Design the clear door through which a customer loads a stick and takes the finished candy.

Datum: the vertical pivot axis where it meets the deck. The door's middle plane holds this axis. Two bought pivots for 5 mm panes, one on the deck and one under a rail 589.8 mm above it, clamp the door's corners. Each shoe runs from 11 mm behind the axis to 32 mm in front, and its seat for the pane's edge is 12 mm from its mounting face. Fixed side panes stand 17 mm behind the axis and 367 mm in front. A clip-on strike for a 150 N magnet lock grips the lower edge, 3 mm over the deck, from 321 to 361 mm.

It swings by hand from 0 to 110 degrees and is wiped daily. Customers watch through it. We build 300 a year.

Pivots and strike both take a 5 mm pane, and the door must be clear and light. Acrylic does this at 1.3 kg; glass would weigh about twice as much. The door is flat, so laser cutting makes the whole outline without a tool.

The pane is 376 mm wide and 583.8 mm high. It runs from 11 mm behind the axis, flush with the shoes, to 365 mm in front, 2 mm short of the side pane. Top and bottom edges keep 3 mm from rail and deck.

At both pivots the edge steps back to 12 mm, where the shoes seat it. Each step is 48 mm long, 5 mm more than the shoe, and its inner corner has a 4 mm radius, since acrylic cracks from sharp corners. That radius still ends 1 mm clear of the shoe. The free corners have 3 mm radii for hands.

There are no holes: the shoes clamp and the strike clips on. The weight pulls each pivot sideways by only 13 x 177 / 590 = 4 N.

The part in OpenSCAD (millimetres):

```openscad
// Hood door. The pivot axis stands at x = 0, y = -175, and meets the deck at z = 565.

$fn = 96;

DECK = 565;
PANE = 3;
HOOD_HALF = 192;
HOOD_RISE = 135;
HOOD_R1 = 600;
HOOD_TURN = 25;
HOOD_FLAT = 46;
HOOD_R2 = 285;
CLIP_T = 2;
HOOD_DOOR_T = 5;
PIVOT_Y = -175;
PIVOT_SEAT = 12;
PIVOT_HEEL = 11;
PIVOT_NOTCH = [37, 4];  // reach, radius

HOOD_C1_Z = DECK + HOOD_RISE;
HOOD_C2_Z = HOOD_C1_Z + (HOOD_R1 - HOOD_R2) * sin(HOOD_TURN) + HOOD_FLAT * cos(HOOD_TURN);
CEILING = HOOD_C2_Z + HOOD_R2 - PANE;

low = DECK;
high = CEILING - CLIP_T;
heel = PIVOT_Y - PIVOT_HEEL;
notch = PIVOT_Y + PIVOT_NOTCH[0];
free = HOOD_HALF - 2;
gap = 3;
corner_r = 3;

// The door's outline, y to the right and z up
module outline() {
    radius = PIVOT_NOTCH[1];

    // Fillets in the inner corners of the notches
    offset(r = -radius) offset(delta = radius) {
        // Pivot side, between the seats
        translate([heel, low + PIVOT_SEAT])
            square([notch - heel + 1, high - low - 2 * PIVOT_SEAT]);

        // Panel, rounded at its free edge
        hull() {
            translate([notch, low + gap])
                square([1, high - low - 2 * gap]);
            for (z = [low + gap + corner_r, high - gap - corner_r])
                translate([free - corner_r, z])
                    circle(r = corner_r);
        }
    }
}

module door() {
    translate([-HOOD_DOOR_T / 2, 0, 0])
        rotate([90, 0, 90])
            linear_extrude(HOOD_DOOR_T)
                outline();
}

door();
```
